A toy drone holds its height with a barometer chip on its flight board. Draughts from the propellers and light through the vents disturb the reading, so the chip needs a shield that still lets the outside pressure through.

The shield has two layers. Yours is the lower one, which stands on the board round the chip. The upper one is a closed pad, 6.4 mm square, that sticks on top of it.

From the chip's centre, the chip and its solder stay inside a 2.8 mm square and less than 1.5 mm above the board. Nothing may press on the chip. The board is flat there, and assembly is by hand. Make it for 200,000 aircraft a year, one on each.

Pressure has to seep through while gusts and light are held back, which is what black open-cell foam does; a pale one would let light through. Self-adhesive sheet sticks to the board by hand, with no clip or screw.

The collar is 7.6 mm square. Its window is 4.4 mm square and clears the 2.8 mm chip area by 0.8 mm a side. That leaves a band 1.6 mm wide all round for the adhesive and for damping the air. The 6.4 mm pad rests on 1 mm of foam all round.

The window needs that room. A die-cut foam edge strays by about 0.2 mm and placing by hand by about 0.4 mm, together 0.6 mm, so the foam stays clear of the chip. A 3.2 mm window in a collar as small as the pad would leave only 0.2 mm a side and 0.08 mm at its rounded corners, and the foam could land on the chip and press on it.

At 2 mm thick it stands at least 0.5 mm above the chip, so the pad doesn't press on it. A flat outline with one window needs only a steel-rule die, and 0.5 mm corner radii keep the corners from lifting.

The part in build123d (millimetres):

```python
"""Barometer collar."""

import math
from build123d import *

DRAFT = 1.0
COLLAR_W = 7.6
PAD_T = 2
PAD_WINDOW = 4.4  # clears the chip area by 0.8 a side, as the foam is cut and placed to about 0.6


def lean(height, draft=DRAFT):
    return abs(height) * math.tan(math.radians(draft))


def oblong(x0, x1, y0, y1, *radius):
    x0, x1 = sorted((x0, x1))
    y0, y1 = sorted((y0, y1))
    return [(x0, y0, *radius), (x1, y0, *radius), (x1, y1, *radius), (x0, y1, *radius)]


def outline(points, inset=0.0):
    """A face from corners (x, y) or (x, y, radius), moved inward by inset."""
    if sum(p[0] * q[1] - q[0] * p[1] for p, q in zip(points, [*points[1:], points[0]])) < 0:
        points = points[::-1]
    spots, corners = [Vector(*p[:2]) for p in points], []
    for before, here, after in zip([spots[-1], *spots], spots, [*spots[1:], spots[0]]):
        a, b = (Vector(0, 0, 1).cross(way.normalized()) for way in (here - before, after - here))
        corners.append((here + (a + b) * (inset / (1 + a.dot(b))), math.copysign(1, a.cross(b).Z)))
    face = Face(Wire.make_polygon([c for c, _ in corners]))
    for point, (corner, convex) in zip(points, corners):
        if len(point) > 2:
            face = face.fillet_2d(max(point[2] - inset * convex, 0.15), [face.vertices().sort_by_distance(corner)[0]])
    return face


def slab(points, z0, z1, draft=0.0, inset=0.0, mode=Mode.ADD, on=Plane.XY):
    """Extrudes an outline from z0 to z1; its walls lean in by the draft."""
    start = on.offset(z0) * outline(points, inset)
    if draft:
        return loft([start, on.offset(z1) * outline(points, inset + lean(z1 - z0, draft))], ruled=True, mode=mode)
    return extrude(start, abs(z1 - z0), dir=on.z_dir * math.copysign(1, z1 - z0), mode=mode)


def square(width):
    return oblong(-width / 2, width / 2, -width / 2, width / 2, 0.5)


with BuildPart() as collar:
    slab(square(COLLAR_W), 0, PAD_T)
    slab(square(PAD_WINDOW), 0, PAD_T, mode=Mode.SUBTRACT)

result = collar.part
```
